A camera hangs beside a robot's wrist on a metal shelf. You design the upper cover of its pod, which also holds two push buttons for the person who guides the arm by hand.

Datum: the camera axis at the shelf's underside; x points to the wrist, z up.

- Shelf: 4 thick, 45.6 (x) by 69.1 (y), centred at x = 2.25. Foam tape, 2 thick, runs round its edge and should be squeezed to about 1.3.
- Neck from shelf to wrist: 28 wide, from x = 23, up to z = 32, with the same tape.
- Two Ø3.4 screw holes through the shelf at x = −11, y = ±19.
- The lower cover meets yours at z = 0.
- Wrist: Ø85 about x = 75; do not touch it.
- The arm's next joint, a Ø90 barrel lying level, passes over the pod at z = 49 as the wrist turns.
- Buttons: M10 thread, 10 long, Ø13 bezel, 12 mm nut, 14 deep; both on the +y flank, under one thumb.

Knocks and splashes, IP54. 1,000 a year.

The dome must take knocks, hold buttons and look finished, so it is PC-ABS, injection moulded and painted. The wall is about 2.2 mm.

At the seam it measures 52.5 by 76, which squeezes the tape round the shelf and stops 4 mm short of the wrist. The sides lean in toward a rounded top 42.5 up, so it leaves the mould. That top passes 6.5 mm under the arm's next joint as the wrist turns, a gap that can nip a finger. No dome cures that: a finger needs 25, and the neck alone leaves only 17. The lead engineer must either have the pod moved out from under the joint, or see that the arm's force limit holds such a nip to 140 N before anyone guides it by hand.

A slot 30.7 wide and 33.4 high straddles the neck with 1.35 for its tape. The button holes lie across the mould's opening, so they need a slide; the slot is open at the seam and needs none.

The two Ø10.2 button holes stand 15 apart, enough for 13 mm bezels. Behind them the wall is thickened to a flat pad for the nuts, and outside each has a flat Ø14 seat. A shallow band, 21 wide and 0.4 deep, runs through them.

The nuts are 13.9 across their corners, and set the pad's length. The lower hole stands 11.2 up; 1 lower, its nut could foul the shelf by about 0.7. The pad's flat is cut on into the rounded top, up to z = 33.4, or the upper nut could foul that top by as much. Both nuts clear by about 0.3, and about 1.6 of wall is left over the upper one.

Two bosses reach down to the shelf, cored Ø2.4 narrowing to 2.1 for 2.9 mm tapping screws from below. No screw shows on the dome. But the cores end 12 up, and above them the bosses are solid, 6 to 6.5 thick against a wall of 2.2, so they leave sink marks in the top. Cores run on to the top would need pins 34 long and only about 2 thick, which the melt would bend, so both marks are filled and rubbed flat before each dome is painted.

The model, in build123d:

```python
"""Pod dome. The origin is on the wrist's axis; the brief's datum lies at (-75, 0, -94), with the axes the same way round."""

import math
from functools import cache
from build123d import *

FOAM_GAP = 1.35
BUTTON_THREAD = 10
BUTTON_BEZEL = 13
NECK_BACK = -52
NECK_WIDTH = 28
NECK_TOP = -62
POD_SEAM = -94
POD_WALL = 2
POD_DOME = [(POD_SEAM, -99, -46.5, 76, 17), (-80, -98.7, -46.8, 75.4, 17), (-67, -97.7, -47.5, 74, 17), (-58.5, -94.5, -50, 68, 16), (-53.5, -89, -55, 57, 13), (-51.5, -82, -62, 42, 8)]
STRIP_WIDTH = 21
STRIP_DEPTH = 0.4
POD_BUTTON_X, POD_BUTTON_RISE, POD_BUTTON_WALL, POD_PAD, POD_DRAFT = -72.5, (11.2, 26.2), (3.8, 2), 33.2, 0.6
POD_PAD_TOP = 33.4  # clears the upper nut's corners
SHELF_THICK = 4
DOME_SCREWS = [(-86, -19), (-86, 19)]
BOTTOM = (Align.CENTER, Align.CENTER, Align.MIN)
TOP = (Align.CENTER, Align.CENTER, Align.MAX)
FLIP = Rot(180, 0, 0)


def level(points, z, turn=Rot()):
    return [Pos(x, y, z) * turn for x, y in points]


def holes(places, d, depth):
    """Flat-bottomed holes that go in against each place's z."""
    with Locations(*places):
        Cylinder(d / 2, depth, align=TOP, mode=Mode.SUBTRACT)


def block(x, y, z, mode=Mode.ADD):
    with Locations((sum(x) / 2, sum(y) / 2, sum(z) / 2)):
        Box(*(abs(b - a) for a, b in (x, y, z)), mode=mode)


POD_BUTTON_PLACES = [Pos(POD_BUTTON_X, POD_PAD, POD_SEAM) * Rot(POD_DRAFT, 0, 0) * Pos(0, wall, rise) * Rot(-90, 0, 0) for rise, wall in zip(POD_BUTTON_RISE, POD_BUTTON_WALL)]


def pod_body(rows, inset=0):
    """The pod lofted from its seam to a closed end; with an inset, the room inside."""
    with BuildPart() as part:
        length = rows[-1][0] - POD_SEAM
        for z, x0, x1, width, corner in rows:
            with BuildSketch(Plane.XY.offset(z - inset * (z - POD_SEAM) / abs(length))):
                with Locations(((x0 + x1) / 2, 0)):
                    RectangleRounded(x1 - x0 - 2 * inset, width - 2 * inset, corner - inset)
        loft()
    return part.part


@cache
def dome_skin():
    with BuildPart() as strip:  # the shallow band that runs over the dome and holds the buttons
        with BuildSketch(Plane.XZ):
            with Locations((POD_BUTTON_X, POD_SEAM + 37)):
                SlotCenterToCenter(50, STRIP_WIDTH, rotation=90)
        extrude(amount=50, both=True)
        add(pod_body(POD_DOME, STRIP_DEPTH), mode=Mode.SUBTRACT)
    with BuildPart() as part:
        add(pod_body(POD_DOME))
        add(strip.part, mode=Mode.SUBTRACT)
    return part.part


@cache
def dome_room():
    with BuildPart() as part:
        add(pod_body(POD_DOME, POD_WALL + STRIP_DEPTH / 2))
        # room for the upper nut in the rounded top; the pad below trims it to its own flat
        block((POD_BUTTON_X - 8, POD_BUTTON_X + 8), (POD_PAD - 3, POD_PAD + 1), (POD_SEAM + 26, POD_SEAM + POD_PAD_TOP))
        with BuildSketch(Plane.XY.offset(POD_SEAM + SHELF_THICK)):  # pad behind the buttons
            with Locations((POD_BUTTON_X, POD_PAD + 5 - SHELF_THICK * math.tan(math.radians(POD_DRAFT)))):
                Rectangle(STRIP_WIDTH - 2, 10)
        extrude(amount=45, taper=-POD_DRAFT, mode=Mode.SUBTRACT)
        bosses = level(DOME_SCREWS, POD_SEAM + SHELF_THICK)
        with Locations(*bosses):
            Cone(2.9, 3.35, 45, align=BOTTOM, mode=Mode.SUBTRACT)
            Cone(1.2, 1.05, 12, align=BOTTOM)
    return part.part


def neck_slot():
    half = NECK_WIDTH / 2 + FOAM_GAP
    with BuildPart() as part:
        block((NECK_BACK - 4, 0), (-half, half), (POD_SEAM, NECK_TOP + FOAM_GAP))
    return part.part


with BuildPart() as part:
    add(dome_skin())
    add(dome_room(), mode=Mode.SUBTRACT)
    add(neck_slot(), mode=Mode.SUBTRACT)
    holes(POD_BUTTON_PLACES, BUTTON_THREAD + 0.2, 4)
    holes([p * FLIP for p in POD_BUTTON_PLACES], BUTTON_BEZEL + 1, 5)

result = part.part
```
